- Carries a drone's battery, which slides in and out of a box from the rear.
- Datum: the box's middle; y to the rear.
- Grooves: 91 mm between their floors and 2.4 mm high, starting at y = -107. Their lower ledges are 3.5 mm deep. From y = 90 to 102 they widen to 98 mm.
- A door's stop stands at y = 107.5.
- Battery: 76 x 190 x 65 mm, 1.95 kg, leads at the rear. Two straps, 20 x 1.5 mm, hold it.
- 5 mm are free below.
- It must not go in the wrong way round, and a gloved finger must be able to pull it.
- Load: 3 g on landing, 57 N.
- 25 a year. Sheet in stock: aluminium 6061 in 1.9 mm and 5052 in 0.91 mm, ABS in 2 mm.

A flat sheet is enough. Across the 84 mm between the ledges, 57 N bend it with 57 x 84/8 = 600 N mm. Even through its cut-outs that is about 9 MPa. So it is laser-cut from the stock 1.9 mm 6061, deburred and anodised, with no bends.

It is 90 mm wide and 214 mm long. The front corners taper by 2.5 mm over 8 mm, to find the grooves. At the rear, two ears widen it to 96 mm. They fit only where the grooves are flared, so the tray can't go fully in backwards.

Four slots close beside the battery pass the straps, whose loops run in the free space below. The battery sits forward, which leaves room behind it for a 44 x 12 mm hole. The hole alone fails the gloved finger, which is about 20 mm thick, 8 mm too much. So a loop of 20 x 1.5 mm tape, 60 mm long when flat, goes through the hole and round the tray's rear edge, and is sewn closed after anodising. The door's stop is only 0.5 mm behind that edge, so the edge has a notch 24 mm wide and 2 mm deep, which leaves 1 mm between tape and stop. The seam stays in the loop's free end, since doubled tape is too thick for the notch. A 50 N tug bends the 4 mm strip between hole and notch with at most 50 x 44/4 = 550 N mm, or about 110 MPa, well below the sheet's yield. Five long holes save weight.

The part in CadQuery (millimetres):

```python
"""Battery tray."""

import cadquery as cq

PLATE_T = 1.9
BATTERY = (76, 190, 65)
SLIDE_W = 90
SLIDE_L = 214
SLIDE_NOSE = (2.5, 8)
SLIDE_EAR = (3, 4)
STRAP_YS, STRAP_W, STRAP_T = (-65, 15), 20, 1.5

x, y = SLIDE_W / 2, SLIDE_L / 2
side = [(x - SLIDE_NOSE[0], -y), (x, SLIDE_NOSE[1] - y), (x, y - SLIDE_EAR[1]), (x + SLIDE_EAR[0], y - SLIDE_EAR[1]), (x + SLIDE_EAR[0], y)]
tray = (
    cq.Workplane("XY")
    .polyline(side + [(-px, py) for px, py in side[::-1]])
    .close()
    .extrude(PLATE_T)
    .edges("|Z and (<X or >X)")
    .fillet(1)
    .edges("|Z and <Y")
    .fillet(1.5)
)
tray = (
    tray.faces(">Z")
    .workplane(origin=(0, 0, 0))
    .pushPoints([(s * (BATTERY[0] + STRAP_T) / 2, sy) for s in (-1, 1) for sy in STRAP_YS])
    .slot2D(STRAP_W + 4, 3, 90)
    .cutThruAll()
    .pushPoints([(0, sy) for sy in (-90, -38, -12, 42, 68)])
    .slot2D(60, 18)
    .cutThruAll()
    # for the pull loop, sewn on after anodising
    .pushPoints([(0, SLIDE_L / 2 - 12)])
    .slot2D(44, 12)
    .cutThruAll()
)

# a notch 2 deep keeps the loop clear of the door's stop
notch = (
    cq.Workplane("XY", origin=(0, SLIDE_L / 2, 0))
    .rect(24, 4)
    .extrude(PLATE_T)
    .edges("|Z")
    .fillet(1)
)

result = tray.cut(notch)
```
